Fifteen leads start at a panel on a robot arm's base, then rise through a turning joint that twists them. This part keeps that movement, and any tug, away from the connectors.

- It mounts on the panel's flat, vertical back, on two M5 threads 16 mm apart on a level line. Their midpoint is the datum.
- The bundle is 45 mm across. Its axis runs square to the panel, about 10 mm above the datum.
- It must be held with one cable tie, 4.8 mm wide, 80 to 90 mm from the panel.
- Earth bars on both sides leave a gap 32 mm wide.
- It takes a hand pull of 60 N across the bundle at the tie.
- No edge may cut a lead. Dry indoor air.
- 300 a year.

The bundle needs a shelf that stands out from the panel, so one bent strip does the job: a 21 mm foot for the screws and a 96 mm leg for the leads. It is laser cut from 3.04 mm S235, bent once, tumbled to take off the sharp edges, and zinc plated. No tool has to be made for it.

The strip is 30 mm wide, which leaves 1 mm to each earth bar. Two notches, 6 mm long and 3 mm deep, sit 86 mm from the panel. They stop the 4.8 mm tie from sliding along the leg.

The weakest section lies across the two 5.5 mm screw holes: (30 − 11) × 3.04²/6 = 29 mm³. A 60 N pull at 86 mm gives 60 × 86/29 = 178 MPa, below the steel's 235 MPa yield. The bend has an inside radius equal to the thickness.

The model, in CadQuery:

```python
"""Harness anchor. The panel's back is z = 0, and x points up along it. The brief's datum, midway between the screws, is at x = 15, y = 0."""

import cadquery as cq

SHEET = 3.04
CLEAR = {3: 3.4, 4: 4.5, 5: 5.5, 6: 6.6, 8: 9, 10: 11}

ANCHOR_WIDE, ANCHOR_FOOT, ANCHOR_LEG, ANCHOR_TIE, ANCHOR_NOTCH = 30, 21, 96, 86, (6, 3)
ANCHOR_BOLTS = [(15, -8), (15, 8)]


def anchor_notches(along):
    long, deep = ANCHOR_NOTCH
    return (
        cq.Workplane("YZ")
        .pushPoints([(side * ANCHOR_WIDE / 2, along) for side in (1, -1)])
        .rect(2 * deep, long)
        .extrude(SHEET)
        .edges("|X")
        .fillet(1)
    )


t = SHEET
anchor = (
    cq.Workplane("XZ")
    .polyline([(0, 0), (ANCHOR_FOOT, 0), (ANCHOR_FOOT, t), (t, t), (t, ANCHOR_LEG), (0, ANCHOR_LEG)])
    .close()
    .extrude(ANCHOR_WIDE / 2, both=True)
    .edges(cq.selectors.NearestToPointSelector((0, 0, 0)))
    .fillet(2 * t)
    .edges(cq.selectors.NearestToPointSelector((t, 0, t)))
    .fillet(t)
)
anchor = (
    anchor.copyWorkplane(cq.Workplane("XY", origin=(0, 0, t)))
    .pushPoints(ANCHOR_BOLTS)
    .hole(CLEAR[5])
    .cut(anchor_notches(ANCHOR_TIE))
)

result = anchor
```
